Design the cross member for the base of a built-in wardrobe. Three go into each base, so 900 a year, and one design should serve all three places.

It fits between a front and a rear rail, each 38 mm thick and 63 mm high, whose facing sides are 474 mm apart. The rails are drilled for two 5 x 80 screws into each end of your part, 16 and 47 mm above the floor, on its centre line.

At the two outer places an 18 mm carcass side and an 18 mm trim support stand next to each other on its top. The worst load there is about 1.2 kN. The outer two must also hold the base to masonry side walls, which lie about 4 mm beyond their outer faces. The base is levelled on shims first, in a dry room with a mopped floor.

Two 18 mm boards stand side by side on this piece, so it must be at least 36 mm wide. Stock spruce of 38 x 63 mm, set on edge, covers that and matches the rails' height. At 1.2 kN the wood is hardly loaded. It is crosscut to 474 mm.

Each end has two 3.5 mm pilot holes. The 80 mm screws go 42 mm in, so the pilots are 43 mm deep.

Two 6.5 mm holes run through the width for 6 x 100 concrete screws, countersunk on the inner face. They sit 140 mm either side of the middle, clear of the pilots, which end 194 mm from it. With a 4 mm gap, 58 mm of screw is left for the masonry. The left piece is the right one turned round. In the middle place the wall holes stay empty, which is simpler than keeping a second part.

The model, in CadQuery:

```python
"""Bearer. The right one; turned round, it is the left one. The middle one's wall holes stay empty."""

import cadquery as cq

DEPTH = 600
BASE_W, BASE_H = 38, 63  # softwood ladder, levelled and screwed to the walls before the carcass goes on
BASE_D = DEPTH - 50  # leaves room for a driver between the hold-down screws and the back
BEARER_L = BASE_D - 2 * BASE_W
BASE_SCREW = (5, 80)
WALL_SCREW = (6, 100)  # concrete screw: no plug, and its 5 mm masonry drill passes the clearance holes
SPARE = 1
PILOT, CLEARANCE = {5: 3.5, 3.5: 2.5}, {6: 6.5, 5: 5.5, 3.5: 4}
BASE_SCREW_Z = (16, 47)
BASE_WALL_Y, BASE_WALL_Z = (-140, 140), 42  # through the outer bearers
HANDS = (-1, 1)


def pilot(body, screw, grip, plane, points):
    """Pilot holes for a screw that first passes through grip."""
    return (
        body.copyWorkplane(cq.Workplane(plane))
        .pushPoints(points)
        .hole(PILOT[screw[0]], screw[1] - grip + SPARE)
    )


def countersink(body, screw, plane, points):
    return (
        body.copyWorkplane(cq.Workplane(plane))
        .pushPoints(points)
        .cskHole(CLEARANCE[screw[0]], 2 * screw[0], 90)
    )


bearer = cq.Workplane("XY").box(BASE_W, BEARER_L, BASE_H, centered=(True, True, False))
for end in HANDS:
    end_face = cq.Plane(origin=(0, end * BEARER_L / 2, 0), xDir=(0, 0, 1), normal=(0, end, 0))
    bearer = pilot(bearer, BASE_SCREW, BASE_W, end_face, [(z, 0) for z in BASE_SCREW_Z])

left_face = cq.Plane(origin=(-BASE_W / 2, 0, 0), xDir=(0, 0, 1), normal=(-1, 0, 0))
bearer = countersink(bearer, WALL_SCREW, left_face, [(BASE_WALL_Z, y) for y in BASE_WALL_Y])

result = bearer
```
